- This is the body-side half of a toy robot's left upper arm. It meets the outer half on the plane through the arm's middle.
- Datum: the shoulder's lift axis, running front to back in that plane.
- Outer half: two 4.6 mm bosses point at this half, for 2.3 x 7 mm thread-forming screws with 4.4 mm heads. One ends 1 mm short of the parting plane, 21.8 mm straight below the datum; the other ends 4.2 mm short of it, on the elbow axis.
- Shoulder pod: grips the arm's round head between a ring and a squeezed washer 12.4 mm apart, on a pivot 7.2 to 7.5 mm thick. Free radius inside is 9.4 mm, set by the head of the shoulder shaft on the body side. The pod's slot stops an 11 mm wide neck at 8° and 110° of lift.
- Elbow axis: 36 mm below, square to the parting plane. The forearm's tongue is 10.8 mm wide, centred on the plane, 7.8 mm in radius, with a bore of 7.4 mm in its outer half and 7.6 mm in its inner. It bends 0 to 91°. A lug on it, 9.6 mm in radius and 2.7 mm to each side of the plane, then sweeps from 128° down to 21°, measured upward from straight back.
- A silicone washer, 7 x 12 x 1.5 mm, lies between tongue and this half, to be squeezed to 1.25 mm.
- Load: 90 N pull along the arm, ten seconds.
- Needed: 100,000 a year.

The elbow needs a pivot, and the two halves need a screw near it. One feature does both: a tube on this half, 7.2 mm at its tip, passes through the tongue's bore, and a screw sinks into it from the body side, out of sight. The tube stands clear of the cheek's ring and is rooted in the cheek's end wall; the outer half's boss, which carries its tip, is rooted in the opposite wall, 20 mm away. Under 90 N over those 20 mm the tube sees at most 90 × 20 / 4 = 450 N mm, about 15 MPa. The boss is slimmer: half the pull, 5.3 mm from its root, makes 45 × 5.3 = 239 N mm, about 23 MPa. ABS yields at some 40 MPa, so both hold.

A second screw well, 21.8 mm below the shoulder, closes the block between the joints.

The half is injection moulded in white ABS with 1.5 mm walls, drawn square to the parting plane. Both wells lie along that draw, so they need no side cores. The shoulder head is 9 mm in radius and 12.4 mm wide, with a 7.7 mm eye that turns freely on the pod's pivot.

Inside the elbow cheek a ring stands 6.65 mm from the parting plane. The tongue ends at 5.4 mm, which leaves the washer its 1.25 mm.

The model, in CadQuery:

```python
"""Left upper arm inner."""

import math
import cadquery as cq

THIN = 1.5  # arms and ribs
DRAFT = 1  # degrees, on the shells
RIB_DRAFT = 0.6
PLAY = 0.2
CLEAR_D, BOSS_D = 2.5, 4.6
WELL_D, WELL_OD, WELL_FLOOR, SPIGOT = 4.9, 7.2, 1.6, 1
UPPER_ARM_L = 36
ELBOW_RANGE = (0, 91)
ARM_HEAD_R, ARM_HEAD_W, ARM_NECK_W = 9, 12.4, 11
UPPER_ARM = [(-32, -5.6, 9.5, 10.7, 0.85), (-29.5, -6.3, 9.8, 11, 0.85), (-23.8, -11.3, 10.5, 11.3, 0.85), (-21.5, -10, 9.5, 10, 0.85), (-19, -6.9, 6.9, 6.3, 0.95)]
ELBOW_R, ELBOW_W, ELBOW_TONGUE = 7.8, 23, 10.8
ELBOW_LUG = (112, 128, 9.6)  # the lug on the tongue that stops the straight arm: from and to which angle, and its radius
UPPER_ARM_SCREWS = [(1, 0, -21.8), (4.2, 0, -UPPER_ARM_L)]
ARM_WASHER = (7, 12, 1.5, 1.25)
ELBOW = (0, 0, -UPPER_ARM_L)


def tan(degrees):
    return math.tan(math.radians(degrees))


def polar(radius, degrees):
    return radius * math.cos(math.radians(degrees)), radius * math.sin(math.radians(degrees))


def post(at, d, length, draft):
    """A round pin along -X, of diameter d at its start, widening by the draft."""
    return cq.Workplane(obj=cq.Solid.makeCone(d / 2, d / 2 + length * tan(draft), length, cq.Vector(*at), cq.Vector(-1, 0, 0)))


def turned(profile, at):
    """A closed profile of (radius, height) revolved about -X."""
    return cq.Workplane("XZ", origin=at).polyline([(-h, r) for r, h in profile]).close().revolve(360, (0, 0, 0), (1, 0, 0))


def flowing(rows, step=0.1):
    """Rows at fine steps, on curves that pass through the given rows and never overshoot them."""
    spans = [b[0] - a[0] for a, b in zip(rows, rows[1:])]
    rates = [[(v - u) / h for u, v in zip(a, b)] for a, b, h in zip(rows, rows[1:], spans)]
    slopes = [rates[0], *([2 * p * q / (p + q) if p * q > 0 else 0 for p, q in zip(a, b)] for a, b in zip(rates, rates[1:])), rates[-1]]
    fine = []
    for a, b, p, q, h in zip(rows, rows[1:], slopes, slopes[1:], spans):
        count = round(h / step)
        for t in (k / count for k in range(count)):
            fine.append([(1 + 2 * t) * (1 - t) ** 2 * u + t * (1 - t) ** 2 * h * m + t * t * (3 - 2 * t) * v + t * t * (t - 1) * h * n for u, v, m, n in zip(a, b, p, q)])
    return fine + [list(rows[-1])]


def walled(row, fine, wall):
    """The row a wall's thickness inside the rows."""
    near = [(r, math.sqrt(wall ** 2 - (r[0] - row[0]) ** 2)) for r in fine if abs(r[0] - row[0]) < wall]
    return [row[0], max(r[1] + w for r, w in near), min(r[2] - w for r, w in near), min(r[3] - w for r, w in near), *row[4:]] if near else row


def limb(rows, wall=0):
    """The inner half of a limb that is split at x = 0, straight from row to row and drafted along -X.
    Rows: place along Z, from and to across, height and fullness (0.55 an ellipse, 1 nearly square).
    With a wall it is the room inside, which reaches just past the parting."""
    rows = [(*r, (r[1] + r[2]) / 2) for r in rows]
    first, last = rows[0][0] + wall, rows[-1][0] - wall
    fine = flowing(rows)
    inside = [r for r in fine if first - 0.01 < r[0] < last + 0.01]
    picked = [walled(r, fine, wall) for r in [inside[0], *(r for r in rows if first + 0.5 < r[0] < last - 0.5), inside[-1]]]
    wires, under = [], 0.8
    for k, (s, low, high, height, full, crest) in enumerate(picked):
        a, b = picked[max(k - 1, 0)], picked[min(k + 1, len(picked) - 1)]
        lean = tan(1.5 * DRAFT) * min(math.hypot(1, max(abs(b[1] - a[1]), abs(b[2] - a[2])) / (b[0] - a[0])), 2.5)
        tilt = tan(DRAFT) * (first + last - 2 * s) / (last - first)
        left, right = low + lean * full * height, high - lean * full * height
        poles = [(low - lean * under, -under), (left, full * height), (crest + full * (left - crest), height), (crest + full * (right - crest), height), (right, full * height), (high + lean * under, -under)]
        p = [cq.Vector(-w, u, s + tilt * w) for u, w in poles]
        arch = cq.Edge.makeSpline(
            [p[0], (p[2] + p[3]) * 0.5, p[5]],
            tangents=[(p[1] - p[0]) * 6, (p[3] - p[2]) * 3, (p[5] - p[4]) * 6],
            parameters=[0, 0.5, 1],
            scale=False,
        )
        wires.append(cq.Wire.assembleEdges([arch, cq.Edge.makeLine(p[5], p[0])]))
    parting = 0.4 if wall else 0
    keep = cq.Workplane("XY", origin=(parting - 20, 0, -25)).box(40, 60, 60)
    return cq.Workplane(obj=cq.Solid.makeLoft(wires, True)).intersect(keep)


def upper_arm_bodies(wall=0):
    """Block, neck with its round head, and elbow cheek; the origin is the lift hinge."""
    past, half = -0.4 * bool(wall), ARM_HEAD_W / 2 - wall
    top, bottom = ARM_HEAD_R + 2, -24
    faces = (
        cq.Workplane(cq.Plane(origin=(-past, 0, (top + bottom) / 2), xDir=(0, 1, 0), normal=(-1, 0, 0)))
        .rect(2 * half, top - bottom)
        .extrude(12 - past, taper=RIB_DRAFT)
    )
    r, w = ARM_HEAD_R - wall, ARM_NECK_W / 2 - wall
    head = (
        cq.Workplane("XZ").circle(r).extrude(8, both=True)
        .union(cq.Workplane("XY", origin=(0, 0, -11.5)).box(2 * w, 16, 23))
        .intersect(faces)
    )
    r, w = ELBOW_R - wall, ELBOW_W / 2 - wall
    cheek = turned([(0, past), (r + 0.12, past), (r, w - 1.6 + wall / 2), (r - 1.6 + wall / 2, w), (0, w)], ELBOW)
    return [limb(UPPER_ARM, wall), head, cheek]


def elbow_sector(first, last, radius):
    return [polar(r, a) for r, a in [(5, first), *((radius, first + (last - first) * k / 8) for k in range(9)), (5, last)]]


def upper_arm_openings():
    """The eye of the head, the gap for the forearm's tongue, and the way of its stop lug, which is open at the back: the shells stop the bent arm."""
    first, last, radius = ELBOW_LUG
    eye = WELL_OD + PLAY + 2 * ARM_HEAD_W * tan(RIB_DRAFT)
    side = cq.Workplane("YZ", origin=(1, 0, -UPPER_ARM_L))
    return [
        cq.Workplane("XZ").circle(eye / 2).extrude(ARM_HEAD_W / 2 + 0.3, both=True),
        post((1, 0, -UPPER_ARM_L), 2 * ELBOW_R + 0.8, ELBOW_TONGUE / 2 + 1 + 0.1, -RIB_DRAFT),
        side.polyline(elbow_sector(first - ELBOW_RANGE[1] - 5, last - ELBOW_RANGE[0], radius + 0.25)).close().extrude(-4),
        side.polyline([(6, 2), (12, 2), (12, 5.4), (6, 5.4)]).close().extrude(-4),
    ]


def well_tubes(spots, limit):
    """Tubes in which the screw heads sink; each spot is where a tube's floor meets the boss of the other half."""
    return [post((x + SPIGOT, y, z), WELL_OD, 50, RIB_DRAFT).intersect(limit) for x, y, z in spots]


def well_bores(spots):
    nest, hole, head = BOSS_D / 2 + 0.08, CLEAR_D / 2, WELL_D / 2
    profile = [(0, -SPIGOT - 0.1), (nest + 0.15, -SPIGOT - 0.1), (nest, 0), (hole, 0), (hole, WELL_FLOOR), (head, WELL_FLOOR), (head + 50 * tan(RIB_DRAFT), 50 + WELL_FLOOR), (0, 50 + WELL_FLOOR)]
    return [turned(profile, at) for at in spots]


def make_left_upper_arm_inner():
    # tubes are cut off inside the wall, but may stand out past the parting plane
    limit = cq.Workplane("YZ").circle(350).extrude(60)
    for room in upper_arm_bodies(THIN / 2):
        limit = limit.union(room)

    block, head, cheek = upper_arm_bodies()
    arm = block.union(head).union(cheek)
    for room in upper_arm_bodies(THIN) + upper_arm_openings():
        arm = arm.cut(room)

    seat = ELBOW_TONGUE / 2 + ARM_WASHER[3]  # a ring closes the cheek, and bears on the tongue's washer
    arm = arm.union(turned([(4.9, seat), (6.6, seat), (6.7, ELBOW_W / 2 - THIN + 0.3), (4.8, ELBOW_W / 2 - THIN + 0.3)], ELBOW))

    for tube in well_tubes(UPPER_ARM_SCREWS, limit):
        arm = arm.union(tube)
    for bore in well_bores(UPPER_ARM_SCREWS):
        arm = arm.cut(bore)
    return arm


result = make_left_upper_arm_inner()
```
